Six UV-C lamps stand round a 100 mm tube on a disinfection robot, and this part closes the shoulder round their feet, catches cleaning liquid and leads it out to the rear. It rests on six M4 threaded pillars that end 552 mm above the floor at 86 mm radius, midway between the lamps, one pillar straight to the rear; the lamps' 19 mm caps rise at 81 mm radius, 60° apart, in silicone sleeves made for a 22 mm hole with a 7 mm shank, and a 100 × 3 mm O-ring seals the tube. Outside it is the ASA shoulder's conical neck, 95.7 mm in inside radius at its rim, 573 mm up, and widening downward at 26° to the vertical, with a 5 mm hole for the drain at the rear, centred 561 mm up; 25 are made a year.

The lamp feet have live contacts below them, so this has to be a watertight tray: only the tube, lamps, screws and drain pierce it.

I print it in ASA, which bonds to the shoulder, and paint it against UV-C. The outside follows the neck's cone with 0.15 mm for adhesive, so that joint seals too.

The floor is 7 mm thick, the length of the sleeves' shanks. Above it the well is 188 mm across and 14 mm deep, and the wall thins to about 1.5 mm at the rim. Round the tube's 101.5 mm hole is a seat of 104.8 mm, 3.6 deep. It leaves 2.4 mm for the 3 mm O-ring, a squeeze of a fifth.

The 5 mm drain runs rearward through the wall. Its lowest point is 0.5 mm below the floor, so only a film stays. Six 4.5 mm holes take the screws, which need sealing washers.

The model, in CadQuery:

```python
"""Collar. The well in the shoulder's neck, with a seat for the core's seal and a drain; its floor stands on z = 0."""

import math
import cadquery as cq

WALL = 3
COLLAR_Z = 573
NECK_Z, NECK_R, NECK_LEAN = 557, 99, 26  # a cone from NECK_Z up to the rim of radius NECK_R
GLUE_LINE = 0.15
WELL_R, WELL_Z = 94, 559
WELL_FLOOR = 7
WELL_BOTTOM = WELL_Z - WELL_FLOOR
DRAIN_D, DRAIN_Z = 5, WELL_Z + 2  # the well drains rearward over the outside of the shoulder
CLEAR = {3: 3.4, 4: 4.5, 5: 5.5, 6: 6.6, 8: 9}
LAMP_R = 81
LAMP_ANGLES = [60 * k for k in range(6)]  # from +x
CORE_D = 100
RING_CORD = 3
LAMP_HOLE = 22
CORE_HOLE = CORE_D + 1.5
SEAL_SEAT = (CORE_D + 1.6 * RING_CORD, 3.6)  # diameter and depth: the O-ring round the core is squeezed by a fifth


def polar(radius, *angles):
    return [(radius * math.cos(math.radians(a)), radius * math.sin(math.radians(a))) for a in angles]


SOCKETS = polar(LAMP_R, *LAMP_ANGLES)
COLLAR_SCREWS = polar(86, *(a + 30 for a in LAMP_ANGLES))
NECK_SLOPE = math.tan(math.radians(NECK_LEAN))


def neck_radius(z, inset=0):
    return NECK_R + (COLLAR_Z - z) * NECK_SLOPE - inset / math.cos(math.radians(NECK_LEAN))


height, inset = COLLAR_Z - WELL_BOTTOM, WALL + GLUE_LINE
collar = (
    cq.Workplane("XZ")
    .polyline([(0, 0), (neck_radius(NECK_Z, inset), 0), (neck_radius(NECK_Z, inset), NECK_Z - WELL_BOTTOM), (neck_radius(COLLAR_Z, inset), height), (WELL_R, height),
               (WELL_R, WELL_FLOOR), (0, WELL_FLOOR)])
    .close()
    .revolve(360, (0, 0, 0), (0, 1, 0))
    .copyWorkplane(cq.Workplane("XY", origin=(0, 0, WELL_FLOOR)))
    .pushPoints([(0, 0)])
    .cboreHole(CORE_HOLE, SEAL_SEAT[0], SEAL_SEAT[1])
    .pushPoints(SOCKETS)
    .hole(LAMP_HOLE)
    .pushPoints(COLLAR_SCREWS)
    .hole(CLEAR[4])
)
drain = (
    cq.Workplane("XZ")
    .workplane(offset=1 - WELL_R)
    .center(0, DRAIN_Z - WELL_BOTTOM)
    .circle(DRAIN_D / 2)
    .extrude(-20)
)

result = collar.cut(drain)
```
